The mower blade is held up against its hub by one central M10 flange bolt of class 8.8, 21.8 mm across the flange, with teeth under it that lock it against the engine's shaking. We need the piece between bolt and blade, 400 a year. From the blade's axis: the hub is 56 mm across with a 25 mm bore, and its keyway reaches out 15.8 mm. Two 6 mm dowels at 20 mm radius lock blade to hub; they are pressed into the hub, finish flush with the blade's underside, and must not drop out if they work loose. The blade is 64 mm wide here, flat, and cut from 4 mm plate of 42CrMo4 that is hardened after cutting. It turns at 3,000 rpm among stones and wet grass. The bolt clamps with about 27 kN.

The dowels set the diameter. They reach 23 mm from the axis, so a 52 mm disc covers them with 3 mm to spare and still lies within the 56 mm hub and the blade's flat. It also bears on solid hub metal well outside the bore and keyway, where the bolt's own flange, at 10.9 mm radius, would press over the hole.

The bore is 11 mm, a clearance for M10. Clamping at 27 kN over 278 mm² of flange gives 97 MPa, which is mild.

Stones strike this face, so it should be as hard as the blade. Cut from the same 4 mm 42CrMo4 plate and hardened with it to 44 HRC, it needs no material or furnace batch of its own. It is tumbled to take off the edges, then blackened.

That hardness costs the bolt its lock: the teeth of an 8.8 bolt are 32 HRC at most, and can't bite into a face of 44 HRC. So the bolt goes in with medium-strength thread locker on clean threads, which a spanner can still undo, and with fresh locker each time the blade is changed.

The model, in OpenSCAD:

```openscad
// Blade washer. It spans the hub's bore under the blade, and shuts the dowels in.

$fn = 96;

clear_10 = 11;  // clearance hole
blade_t = 4;
blade_washer_d = 52;

bore = clear_10;
outside = blade_washer_d;
height = blade_t;  // as hard as the blade: the bolt's teeth can't bite, so it goes in with thread locker

eps = 0.01;

difference() {
    cylinder(d = outside, h = height);
    translate([0, 0, -eps])
        cylinder(d = bore, h = height + 2 * eps);
}
```
